Gas leaves the body of an oil diffusion pump through this side duct and passes to an upright backing pipe, while oil that condenses in the duct must run back to the boiler by itself. Taking heights from the pump's base, the duct joins a 70 mm port in the 228 mm body, centred 123.8 mm up, to a 60.3 x 2 mm pipe whose axis stands 185 mm from the pump's; the pipe's lower end is a flat mitre 40.6° off square, higher on the body side, that crosses the pipe's axis at 137.7 mm. It holds vacuum against 1 bar outside, meets silicone oil vapour from a boiler at 240 °C, and is made 300 times a year.

The duct must join a 56.3 mm bore to a 70 mm port and drain toward the port. A cone does both. Its axis falls 9° and its side opens by 6°, so the floor falls 15° toward the boiler. At the body the floor lies about 2 mm below the port's edge, which holds back a shallow pool.

I cut the cone's development from 2 mm 304 stainless, the pipe's own thickness, roll it in even steps and weld the seam on top, away from the oil.

Cone and pipe are both drawn round the same 56.3 mm sphere, so they meet in a flat plane and the pipe needs only a saw cut. Laser-cut edges are square to the sheet, so I set the arm's mitre back 0.8 mm and tip it 1° to keep its corners off the pipe. The saddle has 0.1 mm of gap to the body for the weld.

At the wide end, 1 bar gives 0.1 x 38/2 = 1.9 MPa.

The part in FreeCAD (millimetres):

```python
"""Foreline arm.

The origin is the knee, where the arm's axis meets the pipe's, 135 mm above the pump's base.
Z is up, and the body lies toward +Y.
"""

import FreeCAD as App
import Part
from FreeCAD import Vector
from math import cos, radians, tan

GAP = 0.1  # a side, where pieces are welded or brazed
BODY_R = 114
FORE_Y = -185
RISER_D, ARM_SLOPE, ARM_TAPER = 60.3, 9, 6
RISER_T = 2
ARM_ENDS = (-36, 86)  # of the untrimmed cone, along its axis from the knee
ARM = App.Rotation(Vector(1, 0, 0), -90 - ARM_SLOPE)
ARM_INSIDE = [((RISER_D / 2 - RISER_T) / cos(radians(ARM_TAPER)) + z * tan(radians(ARM_TAPER)), z) for z in ARM_ENDS]
MITRE_WAY = Vector(0, 0, 1) - ARM.multVec(Vector(0, 0, 1)) / cos(radians(ARM_TAPER))
MITRE = Vector(0, 0, RISER_D / 2 * tan(radians(ARM_TAPER)) / MITRE_WAY.z)
ARM_MITRE = App.Placement(
    MITRE - Vector(MITRE_WAY).normalize() * 0.8,  # set back, as the sheet's edges are square
    App.Rotation(Vector(1, 0, 0), -1) * App.Rotation(Vector(0, 0, 1), MITRE_WAY),
)


def arm_inside():
    """The inside of the cone, from the mitre to the saddle on the body."""
    points = [Vector(r, 0, z) for r, z in ARM_INSIDE + [(0, z) for z in ARM_ENDS[::-1]]]
    profile = Part.Face(Part.makePolygon(points + points[:1]))
    room = profile.revolve(Vector(0, 0, 0), Vector(0, 0, 1), 360)
    room.Placement = App.Placement(Vector(0, 0, 0), ARM)

    beyond = Part.makeBox(400, 400, 200, Vector(-200, -200, 0))
    beyond.Placement = ARM_MITRE
    room = room.cut(beyond)
    room = room.cut(Part.makeCylinder(BODY_R + GAP, 2 * BODY_R, Vector(0, -FORE_Y, -BODY_R)))

    # join the pieces of the saddle's edge, so that the sheet has one face there
    unify = Part.ShapeUpgrade.UnifySameDomain(room, True, True, True)
    unify.build()
    return [f for f in unify.shape().Faces if isinstance(f.Surface, Part.Cone)][0]


result = arm_inside().makeOffsetShape(RISER_T, 1e-5, fill=True)
Part.show(result)
```
